A red light on a kettle's side shows that it is heating, and this lens covers its lamp. Take the lens's seat as datum. The seat is an oval pocket, 21.8 by 8.3 mm, with a window 17 mm wide and 4.6 mm high through its floor. Behind the window, two ribs stand with their inner faces 8.6 mm to each side of the centre and end 5 mm behind the seat. The lens must hold on these from a single push from outside. The lamp is a cylinder of 5 mm diameter lying along the window, and its nearest surface is 9.5 mm behind the seat; nothing may touch it. Mains wiring lies inside, and the outside meets steam, splashes and wiping. 200,000 a year are required.

The lens has to pass light, flex at its snaps and resist fire near mains wiring, so it is red flame-retardant polycarbonate, moulded in polished steel.

Outside, it is an oval dome of 21.5 by 8 mm, 2.8 mm high, with 0.15 mm of play all round in the pocket. The dome makes the light visible from the side.

Two legs, 3 mm wide and 1.1 mm thick, go through the window. Their barbs reach 9 mm from the centre and so catch 0.4 mm behind the ribs; sloped ends spread the push.

The mould parts along the lens's long axis, so the barbs need no slides. The plastic enters through a stub, 2.5 mm in diameter and 7.4 mm long, behind the dome. Its cut end stays 2.1 mm from the lamp, and the rim that rests on the seat is left clean.

The model, in FreeCAD:

```python
"""Lens."""

import FreeCAD as App
import Part
from FreeCAD import Vector
from math import pi, sqrt

LENS_W = 21.5
LENS_H = 8
LENS_SUNK = 1.5
LENS_SEAT = 55
WINDOW_W, WINDOW_H, LENS_CATCH = 17, 4.6, 50
STUB_D, STUB_L = 2.5, 7.4  # the lens is gated on a stub that points at the lamp

across = sqrt((LENS_H / 2) ** 2 + LENS_SUNK**2)
along = across * LENS_W / LENS_H
center = Vector(0, 0, -LENS_SUNK)
arc = Part.ArcOfEllipse(Part.Ellipse(center, along, across), 0, pi).toShape()
chord = Part.LineSegment(Vector(-along, 0, -LENS_SUNK), Vector(along, 0, -LENS_SUNK)).toShape()
lens = Part.Face(Part.Wire([arc, chord])).revolve(center, Vector(1, 0, 0), 360)
lens = lens.common(Part.makeBox(2 * LENS_W, 2 * LENS_W, LENS_W, Vector(-LENS_W, -LENS_W, 0)))

# snap legs
x, z = WINDOW_W / 2 - 0.1, LENS_CATCH - LENS_SEAT - 0.2
leg_t = WINDOW_H / 2 - 0.8
profile = [(x, 0.5), (x, z), (x + 0.6, z), (x + 0.6, z - 0.6), (x - 0.2, z - 2.2), (x - 1.1, z - 2.2), (x - 1.1, 0.5)]
points = [Vector(px, -leg_t, pz) for px, pz in profile]
leg = Part.Face(Part.makePolygon(points + points[:1])).extrude(Vector(0, 2 * leg_t, 0))
stub = Part.makeCylinder(STUB_D / 2, STUB_L, Vector(0, 0, -STUB_L))

result = lens.multiFuse([leg, leg.mirror(Vector(0, 0, 0), Vector(1, 0, 0)), stub]).removeSplitter()
Part.show(result)
```
